Customers bolt their equipment onto the top of this tracked robot, so the cover of its hull must also carry 300 kg, all of which may be spread over one bay and is doubled by jolts. It closes an outline of 1,060 x 470 mm on a sealed land 28 mm wide and rests on two 8 mm ribs centred 400 and 680 mm from the rear edge. M8 screws with 14 mm sealing washers hold it 15 mm from the edge: five along each side at 257.5 mm pitch and one in the middle of each end. It is lifted off by hand for service, outdoors.

The longest bay runs 368 mm from the rear land to the first rib. Taken as a strip 414 wide, a 4 mm plate with the whole load spread over that bay sees 2,943 x 368 / 8 / 1,104 mm³ = 123 MPa, and 245 in a jolt. That is past the yield of S235, so the plate is S355. Thicker S235 would also do, but the lid already weighs 15.6 kg and one person has to lift it.

It stays flat, without folded edges, so that equipment can sit anywhere between the screw heads. The twelve holes at the edge are filled by the lid's own screws and would leave nothing to bolt that equipment to, and the edge is flush with the hull, so fingers get no hold under it. The lid therefore has eight more 9 mm holes, 370, 430, 650 and 710 mm from the rear edge and 150 mm to each side of the middle, each with an M8 nut welded underneath. Beside the ribs they stay out of the middle of a bay, where the plate bends hardest. They take the equipment's screws or, for service, two screw-in handles at opposite corners, so that the lid hangs level. No screw may reach more than 25 mm below the lid, as the brakes' release levers end 38 mm below it, under the rear pair of holes. Each of the equipment's screws takes two of the same sealing washers, one under its head and one between equipment and lid, or water would creep under the equipment into the hole. A short M8 screw with one washer closes each hole left over. Its head stands 9 mm above the lid, so a flat base is screwed down at every hole that it covers.

Laser cutting makes the outline and all the 9 mm holes. The twelve at the edge give the M8 screws 0.5 mm of play all round to find the hull's threads, and the 14 mm sealing washers still cover them. A screw centres each nut while it is welded on, and its thread is plugged before coating. Powder coat protects both faces.

The model, in CadQuery:

```python
"""Lid. The origin is the middle of its underside, 530 mm ahead of the rear edge."""

import cadquery as cq

SIDES = (1, -1)  # left, right
HULL_L, HULL_W = 1060, 470
LID_T = 4
LID_EDGE = 15  # screws from the lid's edge
LID_STATIONS = [(HULL_L - 2 * LID_EDGE) * k / 4 for k in range(-2, 3)]
LID_SCREWS = [(x, s * (HULL_W / 2 - LID_EDGE)) for s in SIDES for x in LID_STATIONS] + [(LID_STATIONS[0], 0), (LID_STATIONS[-1], 0)]
LID_HOLE = 9
RIB_X = (400, 680)  # the hull's ribs, from the rear edge
MOUNT_HOLES = [(x + dx - HULL_L / 2, s * 150) for s in SIDES for x in RIB_X for dx in (-30, 30)]  # for equipment or handles; an M8 nut is welded under each

lid = (
    cq.Workplane("XY")
    .box(HULL_L, HULL_W, LID_T, centered=(True, True, False))
    .edges("|Z")
    .fillet(2)
    .faces(">Z")
    .workplane(origin=(0, 0, 0))
    .pushPoints(LID_SCREWS + MOUNT_HOLES)
    .hole(LID_HOLE)
)

result = lid
```
